- The barrel of a double-acting cylinder that closes a pipe clamp: 39 kN push at 200 bar, 100 mm stroke.
- Datum: the barrel's base end.
- Base: a welded cap with a spigot 49.8 mm in diameter, reaching 4 mm in.
- Piston: 30 mm long, with seals for a 50 mm bore.
- Gland at the other end: its inner end is at 134 mm and its O-ring between 143 and 147, sealing on the 50 mm bore. An M54 × 1.5 thread follows from 153 to 165, then a collar that seats on the barrel's end at 168.
- Two ports on one side, at 13 and 138 mm, each with a welded boss 22 mm in diameter.
- The gland must come off for new seals without cutting them on the way back in.
- Outdoors. 200 a year.

Honed cylinder tube in S355 comes with the bore finished and can be welded, so beyond its ends and ports it needs only a light honing where the bosses' welds pull the bore in. With 60 mm outside, the wall is 5 mm and the hoop stress is 20 × 25 / 5 = 100 MPa.

The length adds up from what is inside: 4 for the spigot, 30 for the piston, 100 of stroke and 34 of gland make 168 mm.

The end is bored out for the M54 thread, which leaves 3 mm of wall. If the piston pushes on the gland, 39 kN on 537 mm² is 73 MPa there. The thread lies outside the sealing bore, so the O-ring passes it without touching. A short cone, from 150 back to 148 mm, then squeezes the ring gently into the bore.

Each port has a round flat seat, 23 mm wide and 2.4 deep, which locates its boss for welding. A 5 mm hole leads the oil in.

The piston's seal slides over the hole at 138 mm on its way in, and a sharp edge in the bore would cut it. That edge therefore has a radius of 0.5 mm, polished after the honing. It ends at 141 mm, 2 mm short of the gland's O-ring.

The seat at 138 mm ends at 149.5, and the thread's bore begins at 150, so only 0.8 mm of steel is left between their corners. Welding the boss on beside a finished thread could burn through there and warp the thread and the O-ring's bore. So both bosses are welded on first, then the bore is honed true, and only then is the end bored and threaded.

CAD program (FreeCAD, mm):

```python
"""Grip tube."""

import math

import FreeCAD as App
import Part
from FreeCAD import Vector

MX = Vector(-1, 0, 0)
LEAD_IN = 0.5
BOSS_SEAT = 2.4
PORT_EDGE_R = 0.5  # polished; on the edge in the bore that the piston's seal passes on its way in

bore = 50
tube = 60
stroke = 100
neck = 27  # base pin to cap
cap = 8
spigot = 4
piston = 30
gland = 40
collar = 6
nut_d, nut_pitch = 54, 1.5
nut_l = 12
boss = 22
oil = 5
gland_port = 4  # the rod-side port, from the gland's inner end

tube_z = neck + cap
gland_z = tube_z + spigot + piston + stroke
tube_l = gland_z + gland - collar - tube_z
ports = tube_z + boss / 2 + 2, gland_z + gland_port
boss_x = tube / 2 - BOSS_SEAT


def contour(*points):
    """One side of a turned piece, (r, z) with z rising. (r, z, c) is a corner chamfered by c."""
    result = []
    for k, (r, z, *size) in enumerate(points):
        if not size:
            result.append((r, z))
            continue
        before = points[k - 1][:2] if k else (r + math.copysign(1, -size[0]), z)
        after = points[k + 1][:2] if k + 1 < len(points) else (r + math.copysign(1, -size[0]), z)
        for to in (before, after):
            share = abs(size[0]) / math.dist((r, z), to)
            result.append((r + (to[0] - r) * share, z + (to[1] - z) * share))
    return result


def turn(outside, inside):
    """Revolves the section between two contours. A bore's end chamfers are given negative."""
    # keeps the seam of the turned faces away from the ports
    points = [Vector(-r, 0, z) for r, z in outside + inside[::-1]]
    section = Part.Face(Part.makePolygon(points + points[:1]))
    return section.revolve(Vector(0, 0, 0), Vector(0, 0, 1), 360)


def drill(piece, drillings):
    """Cuts a table of holes into the piece."""
    for at, d, depth, way in drillings:
        # each cutter starts 1 mm above its hole
        piece = piece.cut(Part.makeCylinder(d / 2, depth + 1, at - way, way))
    return piece


def tube_contours():
    r = bore / 2
    floor = tube_l - nut_l - 4 * nut_pitch
    return (contour((tube / 2, 0, 1), (tube / 2, tube_l, 0.5)),
            contour((r, 0, -LEAD_IN), (r, floor - 2), (r + 0.7, floor), (nut_d / 2, floor), (nut_d / 2, tube_l, -LEAD_IN)))


def tube_ports():
    places = [z - tube_z for z in ports]
    return [hole for z in places for hole in ((Vector(tube / 2, 0, z), boss + 1, BOSS_SEAT, MX),
                                              (Vector(boss_x, 0, z), oil, (tube - bore) / 2 - 1, MX))]


blank = turn(*tube_contours())  # the end is bored and threaded last, after the bosses are welded on and the bore is honed
drilled = drill(blank, tube_ports())

rod_port = Vector(bore / 2, 0, ports[1] - tube_z)  # where its oil hole meets the bore
port_edge = [e for e in drilled.Edges if e.CenterOfMass.distanceToPoint(rod_port) < 0.5]

result = drilled.makeFillet(PORT_EDGE_R, port_edge)
Part.show(result)
```
